A crawling toy puppy rolls on wheels, and this right front leg only acts the step; it carries no weight. Heights are from the wheel's axis, which is 24 mm above the floor, and distances outward from the toy's middle plane. The wheel is 48 mm across, and its outer face lies at 40 mm. It has a 3.2 mm hole, 6.5 mm off its axis and open from behind, that must take the leg along. Straight above the axis, the body has an upright slot, 4.9 mm wide, in a wall whose inner face is at 34.5 mm; a guide in it can rise to 44.8 mm. The leg should hide most of the wheel, clear the floor, and bear a child's outward pull of 90 N at the paw for ten seconds. 100,000 a year, in white.

The crank moves the leg's lower part in a circle, and the slot guides its shoulder straight up and down. A distance of 38.2 mm between the two points brings the guide to 44.7 mm at the top of the stroke, just inside the slot. The leg then swings about 10° to each side and lifts 13 mm, and the sole passes about 3.7 mm above the floor.

It is a white ABS shell with 2.8 mm walls, open toward the wheel, so everything inside draws in one direction:

- **Shoulder peg:** 4.5 mm thick, ending at 34.2 mm. A washer-head screw in its end holds it in the slot with 0.3 mm of play.
- **Crank boss:** 6.6 mm across, for a shoulder screw that comes through the wheel from behind.

A pull of 90 N, 49 mm below the peg, puts 90 × 49/38.2 = 115 N on the crank screw. That is about 4 MPa in the boss. The screw's hold in the plastic is to be tested.

Two shallow creases mark the toes.

The part in CadQuery (millimetres):

```python
"""Front leg right, drawn about its shoulder peg: x is ahead, y up and z outward, with z = 0 at 41 mm from the toy's middle plane."""

import math
import cadquery as cq

UP, DOWN = cq.Vector(0, 0, 1), cq.Vector(0, 0, -1)
RIB = 1.8
DRAFT = 0.7
LEAST_DRAFT = 0.55
LEAD = 0.3
SKIRT, SKIN_DRAFT, SKIN_FIT = 3, 0.04, 0.05  # a sculpted skin runs on past its parting, and leans in from it
SMALL_PILOT = 1.7
WHEEL_OUT = 40
CRANK_SHOULDER = (3, 3.2)
LEG_Y, LEG_WALL, PEG_D, PEG_END, PEG_SHOULDER = 41, 2.8, 4.5, 34.2, 40.4
FRONT_LEG = ((-1, -52, 3), (10.5, -51.5, 3), (21, -50.3, 2.8), (25.3, -46, 2.6), (22.5, -40.5, 2.4), (19, -34, 2.3), (23.5, -22, 2.3), (23, -10, 2.3), (14, 1.5, 2.3), (1, 5, 2.4),
             (-10.5, 0.5, 2.3), (-19.5, -10, 2.3), (-20, -22, 2.3), (-15.5, -33, 2.3), (-14, -43, 2.6), (-11.5, -50.5, 3))
FRONT_LEG_FORM = ((2, -33), 10, ((2, -11, 20, 15, 7), (8, -47, 18, 6, 5)))
FRONT_TOES, CREASE = ((14, 20), -50), (1.2, 0.6)
FRONT_ROD = 38.2  # shoulder peg to crank pin


def turned(at, *profile):
    """A round body on the upright line through at, through (diameter, height) pairs."""
    points = [(0, profile[0][1]), *((d / 2, z) for d, z in profile), (0, profile[-1][1])]
    return cq.Workplane("XZ", origin=at).polyline(points).close().revolve(360, (0, 0), (0, 1))


def drafted(d, length, draft=DRAFT):
    return d + 2 * length * math.tan(math.radians(draft))


def boss(tip, d, length):
    """A post, d across at its tip, that widens toward its root."""
    return turned(tip, (d, 0), (drafted(d, length), length))


def pilot(mouth, d, depth, true_at=3):
    """A drafted hole with a lead-in; d holds at the depth true_at."""
    return turned(mouth, (d + 2 * LEAD, 0), *((drafted(d, true_at - z, LEAST_DRAFT), z) for z in (LEAD, depth)))


def smooth_loop(points, count):
    curve = cq.Edge.makeSpline([cq.Vector(*p) for p in points], periodic=True)
    return curve.positions([k / count for k in range(count)])


def swelling(p, x, y, reach_x, reach_y, rise):
    """A soft bump."""
    return rise * math.exp(-(((p.x - x) / reach_x) ** 2 + ((p.y - y) / reach_y) ** 2))


def contours(outline, crown, height, swells=(), count=96, steps=28, skirt=SKIRT):
    """Contour lines of a half shell, from under its outline up to its crown. Fullness 2 is an ellipse, 4 nearly square."""
    centre, loop, span = cq.Vector(*crown), smooth_loop(outline, count), count // 10
    rim = [cq.Vector(p.x, p.y) - centre for p in loop]
    eased = [sum((rim[(j + k) % count] for k in range(-span, span + 1)), cq.Vector()) * (1 / (2 * span + 1)) for j in range(count)]

    def rise(p):
        return height + sum(swelling(p, *swell) for swell in swells)

    rings = [[centre + p + (p.normalized() * SKIN_DRAFT + DOWN) * (skirt * k / 4) for p in rim] for k in (4, 3, 2, 1)]
    for k in range(steps):
        c, s, ring = math.cos(k / steps * math.pi / 2), math.sin(k / steps * math.pi / 2), []
        for p, q, point in zip(rim, eased, loop):
            full = point.z
            r, h = (x / (c ** full + s ** full) ** (1 / full) for x in (c, s))
            spot = centre + (p * r + q * (1 - r)) * (r * (1 - SKIN_DRAFT * height * h / p.Length))
            ring.append(spot + UP * (h * rise(spot)))
        rings.append(ring)
    return rings + [[centre + UP * rise(centre)] * count]


def sunk(rings, depth):
    """The same contours, depth under the skin."""
    if not depth:
        return rings
    count, inner = len(rings[0]), []
    for k, ring in enumerate(rings[:-1]):
        normals = [(ring[(j + 1) % count] - ring[j - 1]).cross(rings[k + 1][j] - rings[max(k - 1, 0)][j]).normalized() for j in range(count)]
        inner.append([p - n * depth for p, n in zip(ring, normals)])
    inner[0] = [cq.Vector(p.x, p.y, rings[0][0].z - depth / 2) for p in inner[0]]
    return inner + [[rings[-1][0] - sum(normals, cq.Vector()).normalized() * depth] * count]


def skin(rings):
    """A solid with a smooth skin through its contours."""
    face = cq.Face.makeSplineApprox([ring + ring[:1] for ring in rings], tol=SKIN_FIT, minDeg=3)
    caps = [cq.Face.makeFromWires(cq.Wire.assembleEdges([rim])) for rim in face.Edges() if rim.IsClosed() and rim.Length() > 1]
    return cq.Workplane(obj=cq.Solid.makeSolid(cq.Shell.makeShell([face, *caps])))


def leg_skin(depth=0):
    return skin(sunk(contours(FRONT_LEG, *FRONT_LEG_FORM), depth))


toes, sole = FRONT_TOES
face = WHEEL_OUT + LEAD - LEG_Y
outside = leg_skin()
below = cq.Workplane("XY").box(100, 200, 10, centered=(True, True, False)).translate((0, 0, -10))

# the boss for the crank screw, and the shoulder
guide = boss((0, -FRONT_ROD, face), CRANK_SHOULDER[0] + 2 * RIB, 20).union(boss((0, 0, PEG_SHOULDER - LEG_Y), 7, 20))

creases = (
    cq.Workplane("XY")
    .pushPoints([(x, sole) for x in toes])
    .slot2D(14, CREASE[0], 90)
    .extrude(20, taper=-DRAFT)
    .cut(outside.translate((0, 0, -CREASE[1])))
)

peg = turned((0, 0, 0), (PEG_D + 0.07, 0), (PEG_D - 0.07, PEG_END + LEAD - LEG_Y), (PEG_D - 2 * LEAD, PEG_END - LEG_Y))

result = (
    outside
    .cut(leg_skin(LEG_WALL).cut(guide))
    .cut(below)
    .union(guide.intersect(below))
    .union(peg)
    .cut(pilot((0, 0, PEG_END - LEG_Y), SMALL_PILOT, 12))
    .cut(pilot((0, -FRONT_ROD, face), SMALL_PILOT, 8.5))
    .cut(creases)
)
```
